In the base of a small robot arm, a bundle of leads rises along the axis of the turning shoulder. It must be held low down, so that no twist reaches the plugs below it.

Datum: the bundle's axis, with height 0 at the lower ends of two hanging posts.
- Posts: M4 threaded holes at (-27.2, ±27.2) mm, open downward.
- Bundle: 15.6 mm across with its silicone tape, taped over a length of 12 mm centred at height 12.
- It is bound by a cable tie 4.8 mm wide and 1.2 thick, which must not slip along the holder.
- The shoulder turns 170° each way. A fitter may pull down on the bundle with 50 N.
- No edge may cut tape or leads.
- Closed, dry room, up to 45 °C outside.
- 300 a year.

The bundle needs a flat bar beside it to be tied against, held from two posts off to one side. One piece of 2.5 mm stainless 304 does both: laser cut, with a tongue bent up on the brake, then tumbled to take off the edges.

The tongue is 11 mm wide. Its face stands 7.8 mm from the axis, just touching the taped bundle, and it rises to height 18, level with the end of the tape. At height 12 a waist 8 mm wide and 5.6 long takes the 4.8 mm tie and stops it from sliding.

The plate has ears of 6 mm radius round two 4.5 mm holes, and lies under the posts. The weakest place is the 11 mm strip where the tongue joins the plate, 15.8 mm from the axis. A 50 N pull gives 50 × 15.8 / (11 × 2.5²/6) = 69 MPa, about a third of the yield strength.

The part in build123d (millimetres):

```python
"""Relief plate. Its tongue anchors the bundle of leads, so that no twist reaches the plugs below it."""

import math
from collections import namedtuple
from build123d import *

Hat = namedtuple("Hat", "outer ring inner length pitch outer_circle inner_circle screw outer_count inner_turns shaft bore shaft_long nose nose_long seal")
TWELVE = tuple(90 * k + turn for k in range(4) for turn in (-22.5, 0, 22.5))  # in threes, with room between for posts and earth screw
HAT_J1 = Hat(110, 26, 85, 36, 63.5, 102, 77, 4, 12, TWELVE, 38, 29, 72, 55, 8, (50, 7))  # the reducer above; only its inner screw circle, 77 across, is used here: the posts stand on it
CLEAR = {2.5: 2.9, 3: 3.4, 4: 4.5, 5: 5.5}  # ISO 273
DECK_UNDER = 148
POST_TURNS, J1_POST, RELIEF_EAR, J1_TIE_AT = (135, 225), 100, 6, 60
BIG_WRAP = 14
WRAP_WALL = 0.8
WRAP_LONG = 12
TONGUE = (11, 2.5)
TONGUE_WAIST = (8, 5.6)


def chain(circles, inset=0.0):
    """A closed outline that runs counter-clockwise round circles (x, y, r) and along their tangents; a negative r is a hollow."""
    ring = [(Vector(x, y), r - inset) for x, y, r in circles]
    normals = []
    for (a, ra), (b, rb) in zip(ring, ring[1:] + ring[:1]):
        normals.append(math.atan2((b - a).Y, (b - a).X) - math.acos(max(-1, min(1, (ra - rb) / (b - a).length))))
    on = lambda k, turn: ring[k][0] + Vector(math.cos(turn), math.sin(turn)) * ring[k][1]
    edges = []
    for k, (_, r) in enumerate(ring):
        a, b = normals[k - 1], normals[k]
        sweep = (b - a) % math.tau if r > 0 else -((a - b) % math.tau)
        edges.append(Edge.make_three_point_arc(on(k, a), on(k, a + sweep / 2), on(k, b)))
        edges.append(Edge.make_line(on(k, b), on((k + 1) % len(ring), b)))
    return Wire(edges)


def rod(d, a, b, plane=Plane.XY, at=(0, 0)):
    return plane * (Pos(*at, min(a, b)) * Solid.make_cylinder(d / 2, abs(b - a)))


def block(x0, x1, y0, y1, z0, z1):
    return Pos(min(x0, x1), min(y0, y1), min(z0, z1)) * Solid.make_box(abs(x1 - x0), abs(y1 - y0), abs(z1 - z0))


def circle(d, turns):
    """Points on a bolt circle: so many, evenly from half a step, or at these angles."""
    turns = [(k + 0.5) * 360 / turns for k in range(turns)] if isinstance(turns, int) else turns
    return [(d / 2 * math.cos(math.radians(a)), d / 2 * math.sin(math.radians(a))) for a in turns]


def cut_away(*solids):
    for solid in solids:
        add(solid, mode=Mode.SUBTRACT)


def wrap_r(bore_d):
    return bore_d / 2 + WRAP_WALL


POSTS = circle(HAT_J1.inner_circle, POST_TURNS)
RELIEF_AT, RELIEF_BEND, RELIEF_FLAT = DECK_UNDER - J1_POST, -wrap_r(BIG_WRAP) - 2 * TONGUE[1], 6  # its upper face, over the arm's foot; where its bend begins; from there back to the centres of the plate's corner rounds (its edge lies 3 nearer)
RELIEF_OUTLINE = [*[(*at, RELIEF_EAR) for at in POSTS], *[(RELIEF_BEND - RELIEF_FLAT, way * 12, 3) for way in (-1, 1)]]

(wide, sheet), (waist, long), tie = TONGUE, TONGUE_WAIST, J1_TIE_AT - RELIEF_AT
with BuildPart() as p:
    with BuildSketch(Plane.XZ) as section:
        inner, outer = (RELIEF_BEND + sheet, 0), (RELIEF_BEND + 2 * sheet, -sheet)
        Polygon((RELIEF_BEND - RELIEF_FLAT, -sheet), outer, (outer[0], tie + WRAP_LONG / 2), (inner[0], tie + WRAP_LONG / 2), inner, (RELIEF_BEND - RELIEF_FLAT, 0), align=None)
        for corner, r in ((inner, sheet), (outer, 2 * sheet)):
            fillet(section.vertices().sort_by_distance(corner)[0], r)
    extrude(amount=wide / 2, both=True)
    extrude(Face(chain(RELIEF_OUTLINE)), sheet, dir=(0, 0, -1))
    cut_away(*[block(RELIEF_BEND, 0, way * waist / 2, way * wide, tie - long / 2, tie + long / 2) for way in (1, -1)], *[rod(CLEAR[4], -sheet, 0, at=at) for at in POSTS])

result = p.part
```
